In a robot leg, a driven arm and a passive link together keep the shin at a constant lean. This is the passive link.

- Two M3 pivot screws, 29 mm apart; both ends turn freely.
- The driven arm moves above it in the same plane and stays parallel. Its shin-end eye has a 4.4 mm radius.
- The pair swings 60° up and down. At the lower end the two centre lines are only 8.3 mm apart, and the arm's eye then stands over a point 12 mm from the link's inner pivot.
- Push or pull along the link is about 3.3 N, when the foot drags sideways.
- Pupils assemble it, so either face may point outward.
- 3,000 a year at low cost, used indoors.

A straight bar as wide as its 4 mm radius ends would hit the arm: 4.4 + 4 = 8.4 mm, and there are only 8.3 mm. So I hollow the upper edge. It sweeps from eye to eye in one arc, which drops 0.5 mm below the centre line at mid-length and clears the arm's eye by about 4 mm.

The lower edge stays straight, which leaves 3.5 mm of depth at the waist. The pull then runs 2.25 mm off the middle of that section. With 3.3 N and 3 mm sheet, bending and pull together come to about 1.5 MPa, little for acrylic.

The link is laser-cut in one pass. Each 3.2 mm hole turns directly on its M3 screw with 2.4 mm of sheet round it.

Both ends are alike, so it can be turned over, face for face, and still fit with its hollow side up.

The model, in CadQuery:

```python
"""Lower link."""

import math

import cadquery as cq

T = 3  # acrylic sheet
M3_HOLE = 3.2
CRANK = 29
LINK_EYE_R, LINK_WAIST, LINK_BLEND = 4, 3.5, 55  # the upper edge leaves each eye at LINK_BLEND degrees

blend_x = LINK_EYE_R * math.cos(math.radians(LINK_BLEND))
blend_y = LINK_EYE_R * math.sin(math.radians(LINK_BLEND))
inner, outer = (blend_x, blend_y), (CRANK - blend_x, blend_y)
link = (
    cq.Workplane("XY")
    .moveTo(0, -LINK_EYE_R)
    .lineTo(CRANK, -LINK_EYE_R)
    .threePointArc((CRANK + LINK_EYE_R, 0), outer)
    .threePointArc((CRANK / 2, LINK_WAIST - LINK_EYE_R), inner)
    .threePointArc((-LINK_EYE_R, 0), (0, -LINK_EYE_R))
    .close()
    .pushPoints([(0, 0), (CRANK, 0)])
    .circle(M3_HOLE / 2)
    .extrude(T)
)

result = link
```
